This shell closes a toy robot's head from behind and lets an infrared receiver look out. The joint is the upright plane through the neck's axis; heights are from the neck's lower end.

The front shell offers three 5.5 mm spigots, 1.5 mm long with pilot holes for 2.6 mm screws, at ±13.5 mm and height 22.9, and centrally at 59.4. Its half of the neck is 30 mm across, with a 35 mm flange at heights 5.3 to 7.1 and an 18 mm stub below, which ends in a 19.2 mm bead 1.3 mm high, and must be continued. A collar snaps over the bead and has a nose 0.8 mm deep, 30° to the robot's right of straight back.

The receiver is 5 mm wide, 7 mm high and 2.8 mm thick, with a 4 mm lens. It looks straight back at height 44.4 and needs a view of 45° each way. Leads leave the stub to the right. 100,000 a year.

The job is to complete the neck, hold a receiver and hide the screws from the front. Injection-moulded ABS, 1.6 mm thick, does all three in one piece that opens straight backwards.

The neck's other half repeats the 30 mm journal, the 35 mm flange and the 18 mm stub with its bead, and has a notch for the collar's nose. An opening at the joint lets the leads out sideways.

For the receiver, a small block inside the rear wall holds a pocket 5.2 mm wide, which keeps the body square. The pocket is open toward the front and 0.1 mm loose on each side, so a drop of glue keeps the receiver in. The lens looks through a 4.4 mm hole that flares outward at 45°, so the wall does not cut off the required view.

Three bosses have 5.6 mm sockets for the front's spigots, which place the two shells. Behind each is a 2 mm floor with a 2.9 mm hole, and a 5.6 mm well that sinks the screw's head. The upper boss stands clear of the walls, so its root is rounded by 0.6 mm.

CAD program (FreeCAD, mm):

```python
"""Head back, as it stands on the robot: z is the height above the floor, and the neck's lower end lies at z = 269.6. The robot faces -y, and its left is +x."""

import math
import FreeCAD as App
import Part
from FreeCAD import Vector

WALL = 1.6
FILLET = WALL / 2  # inside corners between walls
ROOT = 0.6  # at the roots of ribs and bosses
DRAFT = 1
SHELL_DRAFT = 1.5
BOSS_DRAFT = 0.6
LEAD_IN = 0.3
FIT = 0.1  # a side, between pieces that are set together
CLEAR_D = 2.9
BOSS_D = 5.5
WELL_D = 5.6
WELL_BOSS_D = 8.4
WELL_FLOOR = 2
WELL_ROOT = 0.3  # round the floor of a well or socket: all that the screw's head or the spigot leaves
SPIGOT = 1.5
REACH = 45
FACE = App.Placement(Vector(0, 0, 0), App.Rotation(Vector(1, 0, 0), 90))  # u = x, v = z, heights toward the front
PLAN = App.Placement()  # u = x, v = y, heights upward


def tan(degrees):
    return math.tan(math.radians(degrees))


def rect(u0, u1, v0, v1, r=0):
    return [(u0, v0, r), (u1, v0, r), (u1, v1, r), (u0, v1, r)]


def flipped(points):
    return [(-p[0], *p[1:]) for p in reversed(points)]


def whole(half):
    """A symmetric outline from its right half."""
    return half + flipped([p for p in half if p[0]])


def pairs(places):
    return [(s * u, v) for u, v in places for s in (1, -1)]


def both(outline):
    return [outline, flipped(outline)]


def inset(points, by):
    """The outline moved inward; its corner radii follow."""
    flat = [Vector(p[0], p[1], 0) for p in points]
    way = math.copysign(1, sum(a.cross(b).z for a, b in zip(flat, flat[1:] + flat[:1])))
    moved = []
    for k, p in enumerate(points):
        a = (flat[k] - flat[k - 1]).normalize()
        b = (flat[(k + 1) % len(flat)] - flat[k]).normalize()
        q = flat[k] + Vector(-a.y - b.y, a.x + b.x, 0) * (way * by / (1 + a.dot(b)))
        r = p[2] if len(p) > 2 else 0
        moved.append((q.x, q.y, max(r - math.copysign(1, way * a.cross(b).z) * by, 0.3) if r else 0))
    return moved


def ring(plane, points, height, like):
    """An outline in space: control points and weights of its sides and round corners. height is a number, or (at u = v = 0, rise in u, rise in v)."""
    h, du, dv = height if isinstance(height, tuple) else (height, 0, 0)
    at = [plane.multVec(Vector(p[0], p[1], h + du * p[0] + dv * p[1])) for p in points]
    base = [Vector(p[0], p[1], 0) for p in like]
    corners = []
    for k, p in enumerate(at):
        r = points[k][2] if len(like[k]) > 2 and like[k][2] else 0
        if not r:
            corners.append(([p], [1]))
            continue
        a, b = at[k - 1] - p, at[(k + 1) % len(at)] - p
        turn = math.pi - (base[k - 1] - base[k]).getAngle(base[(k + 1) % len(at)] - base[k])
        back = r * math.tan(turn / 2)
        start = p + a * (min(back, 0.48 * a.Length) / a.Length)
        end = p + b * (min(back, 0.48 * b.Length) / b.Length)
        corners.append(([start, p, end], [1, math.cos(turn / 2), 1]))
    sides = [([a[0][-1], b[0][0]], [1, 1]) for a, b in zip(corners, corners[1:] + corners[:1])]
    return [part for pair in zip(corners, sides) for part in pair if len(part[0]) > 1]


def bezier_edge(points, weights):
    if len(points) == 2:
        return Part.makeLine(points[0], points[1])
    curve = Part.BezierCurve()
    curve.setPoles(points)
    curve.setWeight(2, weights[1])
    return curve.toShape()


def bezier_face(rows, weights):
    surface = Part.BezierSurface()
    surface.increase(len(rows) - 1, len(rows[0]) - 1)
    for i, row in enumerate(rows):
        for j, p in enumerate(row):
            surface.setPole(i + 1, j + 1, p, weights[i][j])
    return surface.toShape()


def form(plane, *levels):
    """A loft through levels (height, outline). A level (height, outline, fullness) is not passed through: it rounds the step between its neighbours (0.7 an ellipse, 2 nearly square)."""
    rings = [ring(plane, level[1], level[0], levels[0][1]) for level in levels]
    stops = [k for k, level in enumerate(levels) if len(level) == 2]
    faces = []
    for a, b in zip(stops, stops[1:]):
        pull = [level[2] if len(level) > 2 else 1 for level in levels[a:b + 1]]
        for strip in zip(*rings[a:b + 1]):
            rows = [points for points, _ in strip]
            flat = False
            if len(rows) == len(rows[0]) == 2:
                p = rows[0][0]
                normal = (rows[0][1] - p).cross(rows[1][0] - p).normalize()
                flat = abs(normal.dot(rows[1][1] - p)) < 1e-8
            if flat:
                faces.append(Part.Face(Part.makePolygon([*rows[0], *reversed(rows[1]), rows[0][0]])))
            else:
                faces.append(bezier_face(rows, [[w * f for w in strip[0][1]] for f in pull]))
    for end in (rings[0], rings[-1]):
        faces.append(Part.Face(Part.Wire([bezier_edge(p, w) for p, w in end])))
    skin = Part.makeCompound(faces)
    skin.sewShape()
    return Part.makeSolid(skin.Shells[0])


def wire(plane, points, height):
    edges = []
    for p, w in ring(plane, points, height, points):
        if len(p) == 2:
            edges.append(Part.makeLine(p[0], p[1]))
        else:
            middle = (p[0] + p[1] * (2 * w[1]) + p[2]) * (1 / (2 + 2 * w[1]))
            edges.append(Part.Arc(p[0], middle, p[2]).toShape())
    return Part.Wire(edges)


def pad(plane, points, root, tip, draft=DRAFT):
    """An extrusion from the height root to tip, which narrows toward tip (widens, if draft is negative)."""
    if not draft:
        return Part.Face(wire(plane, points, root)).extrude(plane.Rotation.multVec(Vector(0, 0, tip - root)))
    return form(plane, (root, points), (tip, inset(points, abs(tip - root) * tan(draft))))


def turned(plane, at, *profile):
    """A revolve about the plane's normal through at, from steps (diameter, height) or (diameter, height, radius). Its seam points into the head."""
    points = [(d / 2, *rest) for d, *rest in profile]
    points = [(0, points[0][1])] * bool(points[0][0]) + points + [(0, points[-1][1])] * bool(points[-1][0])
    solid = Part.Face(wire(FACE, points, 0)).revolve(Vector(0, 0, 0), Vector(0, 0, 1), 360)
    seam = -37 if plane is PLAN else 143 if at[0] > 0 else 37
    solid.Placement = plane * App.Placement(Vector(at[0], at[1], 0), App.Rotation(Vector(0, 0, 1), seam))
    return solid


def peg(plane, at, d, root, tip, draft=0.0):
    """A round pin or hole, d across at the height root, which narrows toward tip."""
    return turned(plane, at, (d, root), (d - 2 * abs(tip - root) * tan(draft), tip))


def pillow(plane, rim, crown, depth, wall=0.0, full=0.8):
    """A half body: it rises with draft from rim, and rounds over to a flat crown at depth.
    crown is the box (u0, u1, v0, v1) that rim is shrunk into. With wall: the room inside."""
    way, depth = math.copysign(1, depth), abs(depth) - wall
    (u0, u1), (v0, v1) = [(min(p[k] for p in rim), max(p[k] for p in rim)) for k in (0, 1)]
    ku, kv = (crown[1] - crown[0]) / (u1 - u0), (crown[3] - crown[2]) / (v1 - v0)
    top = [(crown[0] + ku * (u - u0), crown[2] + kv * (v - v0), r * max(ku, kv)) for u, v, r in rim]
    return form(plane, (0, inset(rim, wall)), (way * depth, inset(rim, wall + depth * tan(SHELL_DRAFT)), full), (way * depth, top))


def soft(plane, rim, depth, edge):
    """A drafted half body with a flat top and a rounded edge."""
    way, depth = math.copysign(1, depth), abs(depth)
    low, high = [inset(rim, h * tan(SHELL_DRAFT)) for h in (depth - edge, depth)]
    return form(plane, (0, rim), (way * (depth - edge), low), (way * depth, high, 0.71), (way * depth, inset(high, edge)))


def posts(places):
    """Screw bosses, to be left standing in a shell's room."""
    return [peg(FACE, at, WELL_BOSS_D, 0, -REACH, -BOSS_DRAFT) for at in places]


def wells(places, floor):
    """The sunk holes for screw heads; each leaves a floor with a clearance hole."""
    seat = floor - WELL_FLOOR
    return [turned(FACE, at, (CLEAR_D, floor), (CLEAR_D, seat), (WELL_D, seat, WELL_ROOT),
                   (WELL_D + 2 * abs(-REACH - seat) * tan(BOSS_DRAFT), -REACH)) for at in places]


HELMET = whole([(14, 283.5, 4), (22.5, 290, 9), (25.3, 311, 60), (23.3, 328.4, 16), (9, 339.2, 18)])
HELMET_CROWN = (-2.5, 2.5, 298, 319)
HELMET_DEPTH = -27
CHEEK = [(15.5, 283.2, 3), (25, 283.2, 4), (28.4, 287.5, 3), (28.4, 298, 3), (24, 302, 3), (16.5, 302, 3)]
EARS = pairs([(24.4, 309.6)])
EAR_STUDS = pairs([(26.2, 318.4)])
HORN = [(18.6, 313, 0.8), (25.4, 313, 0.8), (23.6, 331, 1), (21.4, 333.4, 1), (18.4, 327, 1)]
NECK_D = 30
NECK_FOOT = 269.6
NECK_TOP = 282
NECK_FLANGE = (274.9, 276.7)
STUB_D = 18  # the neck's lower end, which the collar clasps
DETENT_AT, DETENT_DEPTH = 120, 0.8  # each side of the fork; the head slips at 0.1 N m, a third of what the linkage bears
BEAD_D, BEAD_TOP = 19.2, NECK_FOOT + 1.4  # the collar snaps over this bead at the stub's end
HEAD_SCREWS = [*pairs([(13.5, 292.5)]), (0, 329)]
REAR_EYE = (0, 314)  # a second receiver looks out of the head's back
REAR_EYE_Y = -HELMET_DEPTH - WALL


def helmet(wall=0.0):
    return pillow(FACE, HELMET, HELMET_CROWN, HELMET_DEPTH, wall, full=0.62)


def detent(angle, root, tip):
    """A vee that points at the neck's axis: a notch in the stub, or a nose of the collar."""
    r = STUB_D / 2 - DETENT_DEPTH
    vee = pad(PLAN, [(r, -0.2), (r + 1.6, -1.8), (r + 1.6, 1.8), (r, 0.2)], root, tip, 0)
    return vee.rotated(Vector(0, 0, 0), Vector(0, 0, 1), angle)


low, high = NECK_FLANGE

skin = helmet()
skin = skin.fuse(turned(PLAN, (0, 0), (STUB_D - 4, NECK_FOOT), (STUB_D - 0.4, NECK_FOOT + 0.05), (BEAD_D, BEAD_TOP - 0.4), (BEAD_D, BEAD_TOP - FIT), (STUB_D, BEAD_TOP - 0.08), (STUB_D, low - 0.1, ROOT),
                        (NECK_D, low + 0.1), (35, low + 0.2), (35, high - 0.3), (NECK_D, high, FILLET), (NECK_D, NECK_TOP, FILLET), (40.4, NECK_TOP + 0.6), (41.4, 284), (41.4, 289), (30, 293)))  # neck, with the flange that the torso traps
skin = skin.cut(detent(DETENT_AT, NECK_FOOT - 1, low - 0.3))
skin = skin.fuse([form(FACE, (0, cheek), (-6, inset(cheek, 0.6)), (-9, inset(cheek, 2.4))) for cheek in both(CHEEK)])
ears = [turned(FACE, at, (12.4, 0), (11.8, -15), (10, -17), (7, -17), (6.6, -18)) for at in EARS]
skin = skin.fuse(ears + [pad(FACE, plate, 0, -4.6) for plate in both(rect(26.4, 29.2, 286.6, 297.6, 0.8))])  # and side plates
skin = skin.fuse([turned(FACE, at, (6.8, 0), (6.4, -13), (4.4, -14.2)) for at in EAR_STUDS])
rake = 0.3
skin = skin.fuse([form(FACE, (0, horn), ((-(2.5 + 333.8 * rake), 0, rake), inset(horn, 0.9))) for horn in both(HORN)])
ridge = rect(-8, 8, 300, 344, 2)
skin = skin.fuse(pad(FACE, ridge, 0, -35, BOSS_DRAFT).common(helmet(-0.9)))
skin = skin.cut(turned(FACE, REAR_EYE, (4.4, -REAR_EYE_Y - 0.8), (10, -REAR_EYE_Y - 3.6)))  # opens the receiver's view to 45 degrees each way

room = helmet(WALL)
room = room.fuse(turned(PLAN, (0, 0), (STUB_D - 4, NECK_FOOT - 1), (STUB_D - 4, high - 0.3), (NECK_D - 2 * WALL, high, FILLET), (NECK_D - 2 * WALL, NECK_TOP + 1.8),
                        (37.4, NECK_TOP + 2.6, FILLET), (37.4, 288, FILLET), (26, 292)))
room = room.fuse(pad(FACE, rect(-STUB_D / 2 - 1, 0, NECK_FOOT - 1, low - 0.3), 0, -3.6))  # the leads leave here, through the collar's mouth
room = room.fuse([soft(FACE, inset(cheek, WALL + 0.3), -7, FILLET) for cheek in both(CHEEK)])
room = room.fuse([turned(FACE, at, (8.4, 0), (7.9, -15, FILLET)) for at in EARS])
room = room.fuse([turned(FACE, at, (3.4, 0), (3, -12, FILLET)) for at in EAR_STUDS])
x, z = REAR_EYE
room = room.cut(pad(FACE, rect(x - 3.8, x + 3.8, z - 4, z + 4, 0.6), 2.6 - REAR_EYE_Y, -30, -BOSS_DRAFT))  # the receiver's seat
room = room.fuse([pad(FACE, rect(x - 2.6, x + 2.6, z - 5, z + 2.75), -REAR_EYE_Y, 3 - REAR_EYE_Y, -DRAFT),
                  peg(FACE, REAR_EYE, 4.4, 1 - REAR_EYE_Y, -30)])

# The back half of the shell, with the wells and sockets of its screws
half = Part.makeBox(800, 200, 800, Vector(-400, 0, -400))
skin = skin.common(half).cut(wells(HEAD_SCREWS, -SPIGOT))

# The upper screw's boss stands free of the walls, and has a round root
room = room.common(half).cut(posts(HEAD_SCREWS[2:]))
x, z = HEAD_SCREWS[2]
roots = [e for e in room.Edges
         if all(v.Y > FIT and math.hypot(v.X - x, v.Z - z) < WELL_BOSS_D / 2 + 1 for v in e.Vertexes)]
room = room.makeFillet(ROOT, roots)
room = room.cut(posts(HEAD_SCREWS[:2]))
socket = [(BOSS_D + 0.1 + 2 * LEAD_IN, 0), (BOSS_D + 0.1, -LEAD_IN), (BOSS_D + 0.1, -SPIGOT, WELL_ROOT)]
room = room.fuse([turned(FACE, at, *socket) for at in HEAD_SCREWS])

# A shell is its skin, which the mould's cavity forms, less its room, which the core forms.
result = skin.cut(room).removeSplitter()
Part.show(result)
```
